Your part is the top half of a clasp round a stock card-edge connector in a vacuum chamber. Datum: the seam between the halves, at the middle of the clasp's back face.

The connector's body is 32 mm wide, 9.4 high and 11 long, centred on the seam, and stands 1.5 mm out of the back. Its flared mouth is 29.9 x 3.8 mm. A card of 27.7 x 1.6 mm enters from the front and must touch only the connector. The lower half is 50 mm wide and 11 mm deep. Two vented M3 screws come up through it, 21 mm either side and 5 mm ahead of the back, and reach 5 mm past the seam. A rear cover needs two M2 threads in your back face, 12 mm either side and 7 mm above the seam; its screws, vented too, enter 4.2 mm.

The connector must not follow the card when that is drawn out. Loads stay near 10 N. 40 a year.

With 10 N to carry, position is what counts. 6061 milled from one side does it: everything but the M2 holes is cut from the seam, then the carrier is faced off.

The block is 50 x 11 x 10 mm. Its pocket is 4.8 mm deep, half the connector plus 0.1 mm, and 32.2 mm wide. The body has square corners and a cutter leaves round ones, so the pocket's front corners are relieved sideways by 1.6 mm.

A front wall of 1.4 mm stays standing and keeps the connector in when the card is pulled. Its window is 30 mm wide and, with the other half, 5 mm high. That lies just outside the flared mouth and leaves 1.15 mm beside the card and 1.7 mm over its faces, so the plastic guides the card and the metal never does.

The M3 threads are 6 mm deep. The M2 threads pass 1.2 mm above the pocket. A 1 mm bevel marks the seam's front edge. Beside the window it thins the front wall to 0.4 mm at the seam; the connector's pull rests on the wall above the window, which keeps its 1.4 mm.

CAD program (build123d, mm):

```python
"""Upper holder.

The seam is at z = 10 and the back face at x = 0, so the datum is (0, 0, 10). The card enters from -x.
"""

from collections import namedtuple
from build123d import *

VACUUM = (-1, 0, 0)
UP = (0, 0, 1)
ON_BASE = (Align.CENTER, Align.CENTER, Align.MIN)
SIDES = (-1, 1)
PITCH = {2: 0.4, 3: 0.5, 4: 0.7, 5: 0.8, 6: 1, 8: 1.25}
TAP_DRILL = {2: 1.6, 3: 2.5, 4: 3.3, 5: 4.2, 6: 5, 8: 6.8}
Holes = namedtuple("Holes", "spots way d depth kind through lead", defaults=("drill", False, 0))
BAR_T = 10
HOLDER_W, HOLDER_T, HOLDER_H, SEAM_BEVEL = 50, 11, 10, 1
HOLDER_SCREW_Y, COVER_SCREW_Y, COVER_SCREW_Z = 21, 12, 17
EDGE_W, EDGE_H, EDGE_L, EDGE_PLAY, EDGE_RELIEF = 32, 9.4, 11, 0.1, 1.6  # the connector's body, and its room in the holder
MOUTH_W, MOUTH_H = 30, 5  # the holder's window lies outside the connector's flared mouth, 1.15 from the card's edges and 1.7 from its faces
INSULATOR_SINK = 1.5
EDGE_FRONT = INSULATOR_SINK - EDGE_L


def cut_holes(groups):
    """Cuts groups of holes in the piece that is being built. A blind thread is drilled three pitches deeper."""
    for group in groups.values():
        with Locations(*[Plane(spot, z_dir=group.way) for spot in group.spots]):
            Cylinder(group.d / 2, group.depth, align=ON_BASE, mode=Mode.SUBTRACT)
            if group.kind == "tap" and not group.through:
                Cylinder(TAP_DRILL[group.d] / 2, group.depth + 3 * PITCH[group.d], align=ON_BASE, mode=Mode.SUBTRACT)
            if group.lead:
                Cone(group.d / 2 + group.lead, group.d / 2, group.lead, align=ON_BASE, mode=Mode.SUBTRACT)


def block(x, y, z, mode=Mode.ADD):
    """A box between two values on each axis."""
    with Locations((sum(x) / 2, sum(y) / 2, sum(z) / 2)):
        Box(abs(x[1] - x[0]), abs(y[1] - y[0]), abs(z[1] - z[0]), mode=mode)


HOLDER_SCREWS = [(-BAR_T / 2, s * HOLDER_SCREW_Y) for s in SIDES]
EDGE_ROOM = EDGE_H / 2 + EDGE_PLAY  # its depth in each half
UPPER_HOLDER_HOLES = {
    "screws": Holes([(x, y, HOLDER_H) for x, y in HOLDER_SCREWS], UP, 3, 6, "tap"),
    "cover screws": Holes([(0, s * COVER_SCREW_Y, COVER_SCREW_Z) for s in SIDES], VACUUM, 2, 5.5, "tap"),
}


def edge_room(back):
    """The connector's room from above, drawn on to x = back, with reliefs for its square corners."""
    front, side = EDGE_FRONT - EDGE_PLAY, EDGE_W / 2 + EDGE_PLAY
    with BuildSketch() as room:
        with Locations((back, 0)):
            Rectangle(back - front, 2 * side, align=(Align.MAX, Align.CENTER))
        with Locations((front + EDGE_RELIEF, 0)):
            SlotCenterToCenter(2 * side, 2 * EDGE_RELIEF, rotation=90)
    return room.sketch


z = HOLDER_H
holes = UPPER_HOLDER_HOLES

with BuildPart() as half:
    block((-HOLDER_T, 0), (-HOLDER_W / 2, HOLDER_W / 2), (z, z + HOLDER_H))
    chamfer(half.edges().sort_by_distance((-HOLDER_T, 0, HOLDER_H))[0], SEAM_BEVEL)
    extrude(Pos(0, 0, HOLDER_H) * edge_room(0), EDGE_ROOM, both=True, mode=Mode.SUBTRACT)
    block((-HOLDER_T, 0), (-MOUTH_W / 2, MOUTH_W / 2), (HOLDER_H - MOUTH_H / 2, HOLDER_H + MOUTH_H / 2), Mode.SUBTRACT)
    cut_holes(holes)

result = half.part
```
